A controller's lid has six round lamps and a ten-step bar, but the LEDs sit on a circuit board 8.6 mm below the lid's top wall. Bring their light to the surface, each to its own place. It will be glued in from below, 3,000 a year, and may get warm.

Origin: the middle of the lid, on the underside of its 2 mm top wall. Six 3 mm holes lie at y = -11.3, from x = -24.25 every 5 mm. A round-ended slot, 20 x 2.4 mm, lies at (-12.5, -16.8). One LED stands under each hole. Ten more stand under the slot, 2 mm apart, at y = -16.15. The lid's side wall is at y = -18.8.

Sixteen separate pipes would be hard to place, so one clear moulding holds them all. Polycarbonate stands the warmth and carries light well over this short way.

- Six round pipes, 2.7 across, fill the holes flush with the lid. They reach 7.1 down, which leaves 1.5 mm above the board. A plate 1.5 thick joins them and rests under the wall as the gluing face.
- The bar is 19.7 x 2.1. Nine slits, 0.8 wide, part it into ten pipes 2 mm apart. They stop 0.8 below the top, so a thin face keeps the pipes together while little light crosses over.
- Two arms, 1 wide, carry the bar by its ends, clear of the slits.

The pipes taper by 1° downward, so they leave the mould; blades in its core form the slits.

The part in CadQuery (millimetres):

```python
"""Light guide. z = 0 lies under the lid's top wall. Two arms carry the bar by its ends."""

import math

import cadquery as cq

WALL = 2
LAMP_XS, LAMP_Y, LAMP_D = [-24.25 + 5 * k for k in range(6)], -11.3, 3
BAR_X, BAR_Y, BAR_L, BAR_W, BAR_STEPS = -12.5, -16.8, 20, 2.4, 10
GUIDE_T = 1.5
GUIDE_RIM = 0.25
GUIDE_PLAY = 0.15
GUIDE_DROP = 5.6
GUIDE_ARM, BAR_SLIT, BAR_FACE = 1, 0.8, 0.8


def lamp_pipes():
    lamps = cq.Workplane("XY").pushPoints([(x, LAMP_Y) for x in LAMP_XS]).circle(LAMP_D / 2 - GUIDE_PLAY)
    return lamps.extrude(WALL).union(
        cq.Workplane("XY")
        .pushPoints([(x, LAMP_Y) for x in LAMP_XS])
        .circle(LAMP_D / 2 - GUIDE_PLAY)
        .extrude(-(GUIDE_T + GUIDE_DROP), taper=1)
    )


def bar():
    length, width = BAR_L - 2 * GUIDE_PLAY, BAR_W - 2 * GUIDE_PLAY
    depth = GUIDE_T + GUIDE_DROP
    draft = 2 * depth * math.tan(math.radians(1))
    top = cq.Workplane("XY", origin=(BAR_X, BAR_Y, 0)).slot2D(length, width).extrude(WALL)
    stem = (
        cq.Workplane("XY", origin=(BAR_X, BAR_Y, 0))
        .slot2D(length, width)
        .workplane(offset=-depth)
        .slot2D(length - draft, width - draft)
        .loft(ruled=True)
    )
    return top.union(stem)


def bar_slits():
    """The slits that part the bar into one light pipe for each step, up to its thin face."""
    top, bottom = WALL - BAR_FACE, -GUIDE_T - GUIDE_DROP
    half = BAR_SLIT / 2
    half_bottom = half + (top - bottom) * math.tan(math.radians(0.6))
    slit = (
        cq.Workplane("XZ")
        .polyline([(-half, top), (half, top), (half_bottom, bottom), (-half_bottom, bottom)])
        .close()
        .extrude(BAR_W / 2, both=True)
    )
    return (
        cq.Workplane("XY", origin=(BAR_X, BAR_Y, 0))
        .rarray(BAR_L / BAR_STEPS, 1, BAR_STEPS - 1, 1)
        .eachpoint(lambda loc: slit.val().moved(loc), useLocalCoordinates=True)
    )


plate = (
    cq.Workplane("XY", origin=(sum(LAMP_XS) / len(LAMP_XS), LAMP_Y, 0))
    .slot2D(LAMP_XS[-1] - LAMP_XS[0] + LAMP_D + 2 * GUIDE_RIM, LAMP_D + 2 * GUIDE_RIM)
    .extrude(-GUIDE_T)
)
arms = (
    cq.Workplane("XY")
    .pushPoints([(BAR_X + s * (BAR_L - BAR_W + GUIDE_ARM / 2) / 2, (BAR_Y + LAMP_Y) / 2) for s in (1, -1)])
    .rect(GUIDE_ARM, LAMP_Y - BAR_Y)
    .extrude(-GUIDE_T)
)
guide = plate.union(arms).union(lamp_pipes()).union(bar()).cut(bar_slits())

result = guide
```
